Background: a robot's left elbow is clad in two half shells that move with the forearm. This is the half toward the body. Datum: the elbow axis (along x, outward positive) where it crosses the arm's centreline; y back, z up the arm.

Requirements:
- meet the outer half on the plane x 0; that half has two 9 mm bosses with 2.3 mm pilot holes at y ±29.5, z −86;
- hang from the outer half alone, with screws driven from the body's side;
- clear the elbow drive, which lies on the elbow axis, is 80 mm across as far as x −33 and 64 mm from there to its end at x −41.5, and stays with the upper arm while the elbow bends 0 to 130 degrees forward;
- clear the drive's plug and lead, which leave it up the upper arm at x −39, and the upper arm's cover, whose edge comes within 47 mm of the elbow axis;
- enclose the forearm servo, 48 mm across, from z −105 to −50;
- end above the turning forearm sleeve, 85 mm across, whose top is at z −113.5;
- stay within x −60;
- 30 a year, no moulds.

Since the elbow folds through 130 degrees, the shell can't close round the drive. It is cut away in front and on top, and only a rounded cheek stays beside the drive's end. The cheek's inner face is about 4 mm clear of it in the middle, but only 1 mm at the rear, where it is trimmed to x −42.5 and the wall tapers to a sharp edge. That edge is rubbed blunt after printing.

Below, the shell closes round the servo up to z −76 and narrows to an 85 mm circle that continues the forearm sleeve, with a 1 mm gap to it. Above z −76 the shell's own front is cut away for the fold, which alone would leave the servo's upper 26 mm bare there. So a front wall 2.5 mm thick stands from z −76 to −50, with its inner face at y −25.5, 1.5 mm clear of the servo. It is joined to the side wall and, by a ledge as thick, to the front edge below, and covers the servo as far as the parting plane. Wall and ledge stay behind the cut, so they take no room from the fold.

Two posts, 9 mm across, meet the outer half's bosses at the parting plane. Each has a 6.2 mm bore from the body's side and a 3 mm floor, so a tapping screw pulls the halves together with its head out of sight. No other fixing is needed.

The wall is 2.5 mm of PA12. Powder printing makes the undercut cheek and the posts in one go, without a mould. A shallow round groove marks the cheek.

The model, in CadQuery:

```python
"""Elbow inner cover L."""

import math
import cadquery as cq

CLEAR = {2: 2.4, 2.5: 2.9, 3: 3.4, 4: 4.5, 5: 5.5, 6: 6.6, 8: 9}  # ISO 273
WALL = 2.5
POST_BORE = 6.2
POST_FLOOR = 3
DRIVE_LENGTH = 61.5  # ankle, shoulder, elbow
ARM_SEAT = 20  # mounting face of the shoulder roll and elbow drives, off the arm's axis
ELBOW_TIES = ((-29.5, -86), (29.5, -86))
ELBOW_SKIN = ((-112.5, -42.5, 42.5, -42.5, 42.5, 2.1), (-70, -45, 44, -43, 43, 2.6), (-30, -48, 46, -44, 44.5, 4), (45, -48, 46, -45, 45, 4.5))
ELBOW_DISC = 62


def section(z, x0, x1, y0, y1, power):
    """The outline at height z. power: how full it is; 2 is an ellipse, 6 nearly square."""
    x, y, half, edges = (x0 + x1) / 2, (y0 + y1) / 2, (x1 - x0) / 2, []
    for deep in (y0 - y, y1 - y):
        fine = []
        for k in range(201):
            t = k * math.pi / 200
            rise = math.sin(t) ** (2 / power) if 0 < k < 200 else 0
            fine.append((x + half * math.copysign(abs(math.cos(t)) ** (2 / power), math.cos(t)), y + deep * rise))
        run = [0]
        for a, b in zip(fine, fine[1:]):
            run.append(run[-1] + math.dist(a, b))
        points = [fine[0]]
        for k in range(1, 12):
            s = run[-1] * k / 12
            i = sum(r <= s for r in run) - 1
            t = (s - run[i]) / (run[i + 1] - run[i])
            points.append([a + (b - a) * t for a, b in zip(fine[i], fine[i + 1])])
        points.append(fine[-1])
        ways = [cq.Vector(0, math.copysign(run[-1] / 12, way * deep), 0) for way in (1, -1)]
        edges.append(cq.Edge.makeSpline([cq.Vector(*p, z) for p in points], tangents=ways, parameters=list(range(13)), scale=False))
    return cq.Wire.assembleEdges(edges)


def barrel(row, depth):
    """Rising rows that close the top over depth, as a barrel about x."""
    z, x0, x1, y0, y1, power = row
    y = (y0 + y1) / 2
    return [
        (z - depth * (1 - math.sqrt(1 - f * f)), x0, x1, y + (y0 - y) * f, y + (y1 - y) * f, power)
        for f in (1, 0.99, 0.97, 0.93, 0.87, 0.8, 0.7, 0.6, 0.5, 0.4, 0.3, 0.2, 0.12)
    ]


def even(rows):
    """Rows at even steps, on curves that pass through the given ones without overshooting."""
    steps = [math.hypot(b[0] - a[0], max(abs(v - u) for u, v in zip(a[1:5], b[1:5]))) for a, b in zip(rows, rows[1:])]
    rates = [[(v - u) / h for u, v in zip(a, b)] for a, b, h in zip(rows, rows[1:], steps)]
    slopes = [rates[0], *([2 * p * q / (p + q) if p * q > 0 else 0 for p, q in zip(a, b)] for a, b in zip(rates, rates[1:])), rates[-1]]
    out, count = [], min(max(round(sum(steps) / 18), 14), 32)
    for i in range(count):
        s, k = i * sum(steps) / (count - 1), 0
        while k < len(steps) - 1 and s > steps[k]:
            s, k = s - steps[k], k + 1
        t, h = s / steps[k], steps[k]
        out.append([(1 + 2 * t) * (1 - t) ** 2 * a + t * (1 - t) ** 2 * h * p + t * t * (3 - 2 * t) * b + t * t * (t - 1) * h * q for a, b, p, q in zip(rows[k], rows[k + 1], slopes[k], slopes[k + 1])])
    return out


def body(rows, wall=0, top=None):
    """A smooth solid through rising rows (z, x0, x1, y0, y1, fullness), set in by wall. top: depth of the barrel end, or open."""
    inset = []
    for k, r in enumerate(rows):
        a, b = rows[max(k - 1, 0)], rows[min(k + 1, len(rows) - 1)]
        sides = [r[i] + wall * math.hypot(1, (b[i] - a[i]) / (b[0] - a[0])) * (1 if i % 2 else -1) for i in range(1, 5)]
        inset.append((r[0], *sides, r[5]))
    first, *middle, last = inset
    first = (first[0] - 0.4 * wall, *first[1:])
    if top:
        end = barrel((last[0] - wall, *last[1:]), top - wall)
    else:
        end = [(last[0] + 0.4 * wall, *last[1:])]
    return cq.Workplane(obj=cq.Solid.makeLoft([section(*r) for r in even([first, *middle, *end])]))


# the hollow skin, with the ties standing in its room
ties = cq.Workplane("YZ").pushPoints(ELBOW_TIES).circle(9 / 2).extrude(70, both=True)
room = body(ELBOW_SKIN, WALL, top=45).cut(ties)
cover = body(ELBOW_SKIN, top=45).cut(room)

opening = (
    cq.Workplane("YZ")
    .polyline([(-70, -76), (-40, -76), (-24, -38), (-32, 0), (-24, 26), (8, 36), (34, 20), (46, 0), (70, 0), (70, 70), (-70, 70)])
    .close()
    .extrude(70, both=True)
)
for y, z, r in ((-24, -38, 25), (-32, 0, 30), (-24, 26, 25), (8, 36, 28), (34, 20, 20)):
    opening = opening.edges(cq.selectors.NearestToPointSelector((0, y, z))).fillet(r)
cover = cover.cut(opening)

drive_start = ARM_SEAT - DRIVE_LENGTH - 1
drive_room = (
    cq.Workplane("YZ", origin=(drive_start, 0, 0))
    .polyline([(-70, -64), (0, -30), (70, -4), (70, 70), (-70, 70)])
    .close()
    .extrude(34 - drive_start)
)
cover = cover.cut(drive_room)

# the round panel on the cheek
panel = (
    cq.Workplane("YZ", origin=(-40, 0, 0))
    .circle((ELBOW_DISC - 4) / 2)
    .circle((ELBOW_DISC - 7) / 2)
    .extrude(-20)
    .cut(body(ELBOW_SKIN, 0.9))
)
cover = cover.cut(panel)

# the inner half
cover = cover.intersect(cq.Workplane("XY", origin=(-35, 0, -40)).box(70, 140, 220))

# the wall in front of the servo, and its ledge
front = (
    cq.Workplane("YZ")
    .polyline([(-60, -76 - WALL), (-25.5, -76 - WALL), (-25.5, -50), (-25.5 - WALL, -50), (-25.5 - WALL, -76), (-60, -76)])
    .close()
    .extrude(-70)
    .intersect(body(ELBOW_SKIN, WALL / 2))
)
cover = cover.union(front)

# counterbored screw holes in the ties
screws = cq.Workplane("YZ").pushPoints(ELBOW_TIES).circle(CLEAR[3] / 2).extrude(-70)
heads = cq.Workplane("YZ", origin=(-POST_FLOOR, 0, 0)).pushPoints(ELBOW_TIES).circle(POST_BORE / 2).extrude(-70)
result = cover.cut(screws).cut(heads)
```
